The brake and position sensor at the rear of a small servo motor need a cover against dust and knocks. Taking z = 0 at the motor's rear plate, an octagon 130 mm across flats, the brake is 84 mm across and 38 mm high, and the sensor with its screw reaches z = 64. A rubber ring in the plate seals between 119 and 124 mm diameter. Four M5 × 55 screws on a 66 mm radius at 45° pass the 14 mm plate into the motor housing. Three cables arrive from the −y side through two screwed glands, the power cable through an M25 × 1.5 (29 mm hexagon) and those of brake and sensor through an M20 × 1.5 (24 mm), and their plugs, already fitted, must pass the gland holes. The motor stands in a cup 212 mm wide. We need 400 a year.

A deep, closed shape with thick places for glands and screws suits a casting, and at 400 a year a sand mould in A356 is cheap enough. The outside tapers by 1° and the cavity by 1.5°, so pattern and core box release.

The cavity is 116 mm across and 81 mm deep, which leaves 17 mm over the sensor for wires. Walls are about 8 mm at the flats and the roof is 7 mm.

Both gland holes lie 52 mm up. The larger one then starts at 39.5 mm, just above the brake, and its wires enter over it. They are 35 mm apart, so both hexagons can turn. Flat seats 35 and 30 mm across are milled into the tapered side, and the threads get about 10 mm of metal on their centrelines.

The tie screws sit in deep counterbores with 30 mm of metal under their heads. That leaves 11 mm of each screw in the housing.

The part in FreeCAD (millimetres):

```python
"""Wrist motor cover. Here z = 0 is the motor's mounting face, so the rear plate, the brief's z = 0, lies at z = 108."""

import math
import FreeCAD as App
import Part
from FreeCAD import Vector

DRAFT = 1.5
CLEAR = {3: 3.4, 4: 4.5, 5: 5.5, 6: 6.6, 8: 9, 10: 11, 12: 13.5, 16: 17.5, 20: 22, 24: 26}
flats, corners = 132, 148
body_l, shield_t, length = 94, 14, 196
tie, tie_r = 5, 66
room = 116
gland, gland_x = 25, 19
GLAND_FROM_END = 36
TIE_GRIP = 30
SIGNAL_GLAND, SIGNAL_GLAND_X, GLAND_WALL = 20, -16, 22  # power and signals enter apart, and their plugs pass the tapped holes

brake_z = body_l + shield_t


def outline(circles, inset=0, z=0):
    """The wire of a belt laid round the circles, which are all of one size."""
    rims = [(Vector(x, y, z), r - inset) for x, y, r in circles]
    normals = [math.atan2(q.y - p.y, q.x - p.x) - math.pi / 2
               for (p, _), (q, _) in zip(rims, rims[1:] + rims[:1])]

    def on(rim, a):
        return rim[0] + Vector(math.cos(a), math.sin(a), 0) * rim[1]

    edges = []
    for k, rim in enumerate(rims):
        a, b = normals[k - 1], normals[k]
        sweep = (b - a) % math.tau
        edges.append(Part.Arc(on(rim, a), on(rim, a + sweep / 2), on(rim, b)).toShape())
        edges.append(Part.LineSegment(on(rim, b), on(rims[(k + 1) % len(rims)], b)).toShape())
    return Part.Wire(edges)


def motor_outline():
    """The rounded octagon of housing, shield and cover."""
    r = flats / 10
    a = flats / 2 - r
    b = math.sqrt(2) * (corners / 2 - r) - a
    return [(x, y, r) for x, y in ((a, b), (b, a), (-b, a), (-a, b), (-a, -b), (-b, -a), (b, -a), (a, -b))]


def gland_seats():
    """Of the power gland and the signal gland."""
    return [Vector(x, 2.5 - flats / 2, length - GLAND_FROM_END) for x in (gland_x, SIGNAL_GLAND_X)]


def round_top(body, z, radius):
    """The body with its edges at height z rounded."""
    return body.makeFillet(radius, [e for e in body.Edges if abs(e.CenterOfMass.z - z) < 0.01])


def motor_cover_skin():
    z0 = brake_z - 3
    inset = (length - z0) * math.tan(math.radians(1))
    body = Part.makeLoft([outline(motor_outline(), 0, z0), outline(motor_outline(), inset, length)], True, True)
    return round_top(body, length, flats / 10 - 3)


def motor_cover_room():
    z0, z1 = brake_z - 3, length - 7
    inset = (z1 - z0) * math.tan(math.radians(DRAFT))
    body = Part.makeCone(room / 2, room / 2 - inset, z1 - z0, Vector(0, 0, z0))
    return round_top(body, z1, 12)


cover = motor_cover_skin().cut(motor_cover_room())
cover = cover.cut(Part.makeBox(200, 200, 10, Vector(-100, -100, brake_z - 10)))

for k in range(4):
    a = math.radians(45 + 90 * k)
    x, y = tie_r * math.cos(a), tie_r * math.sin(a)
    hole = Part.makeCylinder(CLEAR[tie] / 2, length - brake_z + 1, Vector(x, y, brake_z - 1))
    bore = Part.makeCylinder(0.75 * tie + 1, length - brake_z - TIE_GRIP + 1, Vector(x, y, brake_z + TIE_GRIP))
    cover = cover.cut(hole.fuse(bore))

for seat, d in zip(gland_seats(), (gland, SIGNAL_GLAND)):
    cover = cover.cut(Part.makeCylinder(d / 2 + 5, 5, seat, Vector(0, -1, 0)))
    cover = cover.cut(Part.makeCylinder(d / 2, GLAND_WALL, seat, Vector(0, 1, 0)))

result = cover
Part.show(result)
```
